- Where a robot's cable bundle arrives at the elbow, something must hold it so that the moving loop does not drag on the leads beyond.
- Datum: the lower of two M5 threads in a flat upright wall; the other is 18 mm above it.
- The bundle is 25 mm across and runs square to the wall, over its top. Its middle passes 60 mm above the datum and 8 mm forward. It is tied 19 mm out from the wall.
- A cable grommet, 35 mm across, sits in the wall with its centre 34 mm forward and 6 mm up. It must stay free.
- Pull from the bundle: 30 N in any direction.
- Splash and dust; the part is in view.
- 3,000 a year.

The tie point is above and out from the threads, so an upright plate with a shelf bent outward is enough: one blank, one bend.

The shelf's top is 46 mm above the datum, just under the bundle. It is 36 mm wide and has two 5 mm holes for the tie, 24 mm apart and 19 mm from the wall.

Lower down, the plate narrows to 22 mm. That leaves 4.5 mm to the grommet's rim. Above the grommet it widens forward to the full shelf.

The hard case is a pull away from the wall and slanting down. The tie point is 42 mm above the upper screw and 18 mm out from the plate's middle: 30 × √(42² + 18²) = 1,371 N mm. Beside the 5.5 mm hole, 16.5 mm of width is left, so 2 mm sheet sees 1,371 / (16.5 × 2² / 6) = 125 MPa. DC01 can take that, as even soft batches yield at about 140, but there is little to spare. It also bends cleanly at an inside radius of 2 mm. Paint protects it.

CAD program (FreeCAD, mm):

```python
"""Harness clamp. The datum, the lower thread at the wall's face, is at (-74, -94, 36); -X is out from the wall, -Y forward and Z up."""

import math

import FreeCAD as App
import Part
from FreeCAD import Vector

CLEAR = {2.5: 2.9, 3: 3.4, 4: 4.5, 5: 5.5, 6: 6.6, 8: 9, 10: 11, 12: 13.5, 16: 18}


def outline(corners):
    """A face with corners (x, y, z) or (x, y, z, radius)."""
    points = [Vector(*c[:3]) for c in corners]
    arcs = []
    for k, corner in enumerate(corners):
        tip = points[k]
        if len(corner) == 3:
            arcs.append((tip,))
            continue
        radius = corner[3]
        into = (tip - points[k - 1]).normalize()
        onto = (points[(k + 1) % len(points)] - tip).normalize()
        half = into.getAngle(onto) / 2
        run = radius * math.tan(half)
        middle = tip + (onto - into).normalize() * (radius * (1 / math.cos(half) - 1))
        arcs.append((tip - into * run, middle, tip + onto * run))
    edges = []
    for arc, after in zip(arcs, arcs[1:] + arcs[:1]):
        if len(arc) == 3:
            edges.append(Part.Arc(*arc).toShape())
        if (after[0] - arc[-1]).Length > 1e-6:
            edges.append(Part.LineSegment(arc[-1], after[0]).toShape())
    return Part.Face(Part.Wire(edges))


ELBOW_RIGHT = -74
CLAMP_SCREWS = [(-94, 36), (-94, 54)]

TIE_HOLE = 5
CLAMP_THICK, CLAMP_TOP, CLAMP_TIE_AT, CLAMP_TIE = 2, 78, (-93, -102), 12  # the whole harness is tied down on its shelf
CLAMP_EDGES = CLAMP_TIE_AT[1] + 18, CLAMP_TIE_AT[1] - 18

back, front = CLAMP_EDGES
bend_x = ELBOW_RIGHT - 2 * CLAMP_THICK  # all bends have an inside radius of one thickness
shelf_top = CLAMP_TOP + 2 * CLAMP_THICK
shelf_end = bend_x - 24

# The panel on the wall
panel = outline([
    (ELBOW_RIGHT, -106, 26, 4),
    (ELBOW_RIGHT, -106, 58, 6),
    (ELBOW_RIGHT, front, 68, 6),
    (ELBOW_RIGHT, front, CLAMP_TOP),
    (ELBOW_RIGHT, back, CLAMP_TOP),
    (ELBOW_RIGHT, back, 26, 4),
]).extrude(Vector(-CLAMP_THICK, 0, 0))

# The bend
section = outline([
    (ELBOW_RIGHT, back, CLAMP_TOP),
    (ELBOW_RIGHT, front, CLAMP_TOP),
    (ELBOW_RIGHT - CLAMP_THICK, front, CLAMP_TOP),
    (ELBOW_RIGHT - CLAMP_THICK, back, CLAMP_TOP),
])
bend = section.revolve(Vector(bend_x, 0, CLAMP_TOP), Vector(0, -1, 0), 90)

# The shelf
shelf = outline([
    (bend_x, back, shelf_top),
    (bend_x, front, shelf_top),
    (shelf_end, front, shelf_top, 4),
    (shelf_end, back, shelf_top, 4),
]).extrude(Vector(0, 0, -CLAMP_THICK))

holes = [
    Part.makeCylinder(CLEAR[5] / 2, CLAMP_THICK + 2, Vector(ELBOW_RIGHT + 1, y, z), Vector(-1, 0, 0))
    for y, z in CLAMP_SCREWS
]
holes += [
    Part.makeCylinder(TIE_HOLE / 2, CLAMP_THICK + 2, Vector(CLAMP_TIE_AT[0], CLAMP_TIE_AT[1] + u, shelf_top + 1), Vector(0, 0, -1))
    for u in (-CLAMP_TIE, CLAMP_TIE)
]

result = panel.multiFuse([bend, shelf]).removeSplitter().cut(holes)
Part.show(result)
```
